An action camera, 41 mm high and 21 mm deep, has to be held against the upright back plate of a drone's gimbal, and this part holds it from the front. Heights count from the camera's middle, on the lens's vertical line. The lens barrel is 23 mm across, 4 mm up, and stands 8 mm out of the flat front. Two M2.5 x 25 screws pass just above and below the camera, at ±21.8 mm, into threads in the 3 mm back plate. A window in the camera's front begins 26 mm beside the lens and must stay free. The camera weighs 74 g and sees 3 g on landing; 3,000 clamps a year.

Two screws and a round lens in one plane need only a flat strap with a ring in it. Laser-cut 5052 sheet does that without a tool, and anodising finishes it.

- **Ring:** a 23.5 mm hole round the 23 mm barrel keeps the camera from sliding sideways. The ring is 30 mm across, 11 mm short of the window.
- **Thickness:** 1.52 mm. With 21 mm of camera, this leaves 25 - 22.5 = 2.5 mm of screw in the back plate.
- **Strength:** 0.074 x 9.81 x 3 = 2.2 N in the middle of a 43.6 mm span makes 24 N mm. Two ring sides of 3.25 mm have 2.5 mm³, so about 10 MPa.
- **Ears:** they narrow toward the 2.8 mm screw holes and end round, 3.5 mm beyond their centres. A 7 x 3.5 mm slot lies between the ring and the lower ear.

CAD program (CadQuery, mm):

```python
"""Camera clamp."""

import cadquery as cq

M25_CLEAR = 2.8
THIN_SHEET_T = 1.52
CAM_H = 41
CAM_LENS_D = 23
CAM_LENS_Z = 4
CLAMP_SCREW_Z = CAM_H / 2 + 1.3

ring, ear = CAM_LENS_D / 2 + 3.5, CLAMP_SCREW_Z + 3.5

outline = (
    cq.Sketch()
    .polygon([(-3, -ear), (3, -ear), (12, 0), (11, 10), (3, ear), (-3, ear), (-11, 10), (-12, 0), (-3, -ear)])
    .vertices("<Y or >Y")
    .fillet(3)
    .reset()
)

clamp = (
    cq.Workplane("XY")
    .placeSketch(outline)
    .extrude(THIN_SHEET_T)
    .pushPoints([(0, CAM_LENS_Z)])
    .circle(ring)
    .extrude(THIN_SHEET_T)
    .pushPoints([(0, CAM_LENS_Z)])
    .circle(CAM_LENS_D / 2 + 0.25)
    .cutThruAll()
    .pushPoints([(0, CLAMP_SCREW_Z), (0, -CLAMP_SCREW_Z)])
    .circle(M25_CLEAR / 2)
    .cutThruAll()
    .pushPoints([(0, -14.5)])
    .slot2D(7, 3.5, 90)
    .cutThruAll()
)

result = clamp
```
